The lower deck of a 0.78 kg indoor robot car carries four gearmotor mounts, an upper deck, a circuit board and a pushing fork. From the middle of the four axles, x toward the tail, the mounts stand on top at (±38.5, ±23.2). Each has two M3 threads at ±4.2 mm along x and two tabs, 2.2 × 5 mm and 2.5 deep, at ±9.6; the plate must hold them square within half a degree. M3 posts rise at (−77.8, 0 and ±40), (59.5, 0) and (79, ±32.7), M2.5 posts at (±25, ±18.5), and 11 mm M3 posts hang the fork at x −90.4, y ±13 and ±39. Wheels begin at y ±56; falling tokens need the space ahead of x −101 within y ±12, and behind x 92. A wall knock sends 97 N rearward through one outer fork post. We need 5,000 a year.

Everything that meets this plate is a post, a screw or a mount's foot with its tabs, so a flat sheet does the job. I laser-cut it from 3 mm acrylic, which needs no tool at 5,000 a year.

The tabs do the squaring. Their slots are 5.15 mm long for 5 mm tabs, and 0.15 mm over the 21.4 mm across both tabs is 0.4°. Each slot is 3 mm wide, so its 0.4 mm corner radii stay clear of the tab's square corners. Screw holes are 3.3 and 2.8 mm.

The plate is 92 mm wide, which leaves 10 mm to each wheel. The outer fork holes keep 5.3 mm of acrylic to the side edge. The front edge stops at x −97.5 between the corners and the tail at 89, so both tokens fall free.

The knock is the weak point. I estimate about 100 MPa beside the outer fork post, against about 110 in bending, so this needs a crash test.

The part in FreeCAD (millimetres):

```python
"""Lower deck."""

import FreeCAD as App
import Part
from FreeCAD import Vector

WHEELBASE = 118
PLATE = 3
M3_HOLE, M25_HOLE = 3.3, 2.8
AXLE_OVER_DECK = 12.2  # the corners of the gearmotors' lower nuts clear the deck


def corners(dx, dy, x=0):
    return [(x + sx * dx, sy * dy) for sx in (-1, 1) for sy in (-1, 1)]


DECK_POSTS = [(-77.8, -40), (-77.8, 0), (-77.8, 40), (79, -32.7), (59.5, 0), (79, 32.7)]
FORK_POSTS = [(-90.4, 26 * (k - 1.5)) for k in range(4)]
DRIVER_POSTS = corners(25, 18.5)
WAIST = [(-28, 46), (-18.5, 35.7), (18.5, 35.7), (28, 46)]
LOWER_OUTLINE = [(-97.5, 31), (-102.5, 46), *WAIST, (83.5, 46), (89, 36)]
PLATE_CORNER = 1
GEARBOX_Y = 25.7
CASE_H = 22.4
BOLT_X = 20.5
MOUNT = (14, 5, AXLE_OVER_DECK + CASE_H / 2)
MOUNT_SCREW_PITCH = 8.4
MOUNT_TAB_X = 9.6
MOUNT_TAB = (2.2, 2.5)
MOUNT_TAB_PLAY = 0.15
MOUNT_SLOT_R = 0.4
MOUNTS = corners(WHEELBASE / 2 - BOLT_X, GEARBOX_Y - MOUNT[1] / 2)
MOUNT_SCREWS = [(x + s * MOUNT_SCREW_PITCH / 2, y) for x, y in MOUNTS for s in (-1, 1)]


def round_corners(solid, r):
    return solid.makeFillet(r, [e for e in solid.Edges if e.BoundBox.ZLength > PLATE / 2])


def pads(places, w, h, r):
    return [round_corners(Part.makeBox(w, h, PLATE, Vector(x - w / 2, y - h / 2, 0)), r) for x, y in places]


def holes(places, d):
    return [Part.makeCylinder(d / 2, PLATE + 2, Vector(x, y, -1)) for x, y in places]


def plate(half):
    points = [Vector(x, -y, 0) for x, y in half] + [Vector(x, y, 0) for x, y in half[::-1]]
    outline = Part.Face(Part.makePolygon(points + points[:1]))
    return round_corners(outline.extrude(Vector(0, 0, PLATE)), PLATE_CORNER)


deck = plate(LOWER_OUTLINE)
deck = deck.cut(holes(DECK_POSTS + FORK_POSTS + MOUNT_SCREWS, M3_HOLE))
deck = deck.cut(holes(DRIVER_POSTS, M25_HOLE))
slots = [(x + s * MOUNT_TAB_X, y) for x, y in MOUNTS for s in (-1, 1)]
deck = deck.cut(pads(slots, MOUNT_TAB[0] + 2 * MOUNT_SLOT_R, MOUNT[1] + MOUNT_TAB_PLAY, MOUNT_SLOT_R))

result = deck
Part.show(result)
```
